A wire feeder is live at 50 V and is bolted to an earthed steel bracket. Each of its four M8 bolts needs a bush that keeps bolt, washer and head away from the bracket.

- The bracket is 12 mm thick. Each hole is 12.5 mm, with a counterbore on the head's side, 22.5 mm across and 7 mm deep.
- Behind the bracket lies a 3 mm insulating sheet, also with a 12.5 mm hole, and then the feeder.
- The washer is 16 mm across and 1.6 mm thick. The button head is no wider than the washer and 4.4 mm high.
- Each bolt clamps with about 3 kN.
- Metal dust and flux collect on the bracket, and tools get laid on it.
- Four a machine, 160 a year.

The bolt has to be insulated along its shank and round its head, so the bush is a cup with a spigot, turned in one piece from phenolic laminate rod. Laminate doesn't creep away under the bolt as a soft plastic would. The 3 kN passes through the 3 mm floor onto the ring between 12.5 and 16 mm, at about 38 MPa.

The spigot is 12 mm across with an 8.4 mm bore. It is 7.5 mm long: through the 5 mm of steel left under the counterbore and 2.5 mm into the sheet. So the joint is covered, and the spigot stops 0.5 mm short of the feeder and doesn't hold it off.

The cup is 22 mm outside, 17 mm inside and 11 mm high. Its rim stands 4 mm above the bracket and 2 mm above the head, so a spanner laid across it doesn't touch the bolt. Dust must bridge about 13 mm from washer to steel.

CAD program (FreeCAD, mm):

```python
"""Insulating bush."""

import FreeCAD as App
import Part
from FreeCAD import Vector

WASHER = {6: (18, 6.4, 1.6), 8: (16, 8.4, 1.6), 10: (20, 10.5, 2), 16: (30, 17, 3)}  # outside, bore, thickness; M6 is of the large series
PLATE = 12
SHIELD_T = 3
CUP_D, CUP_H, CUP_FLOOR, CUP_SUNK, CUP_SPIGOT = 22, 11, 3, 7, 12  # insulating bushes round the feeder's live bolts

bore, room, end = WASHER[8][1], WASHER[8][0] + 1, CUP_SUNK - PLATE - SHIELD_T + 0.5

cup = Part.makeCylinder(CUP_D / 2, CUP_H)
spigot = Part.makeCylinder(CUP_SPIGOT / 2, -end, Vector(0, 0, end))
hole = Part.makeCylinder(bore / 2, CUP_H - end + 2, Vector(0, 0, end - 1))
recess = Part.makeCylinder(room / 2, CUP_H - CUP_FLOOR + 1, Vector(0, 0, CUP_FLOOR))

result = cup.fuse(spigot).cut(hole).cut(recess).removeSplitter()
Part.show(result)
```
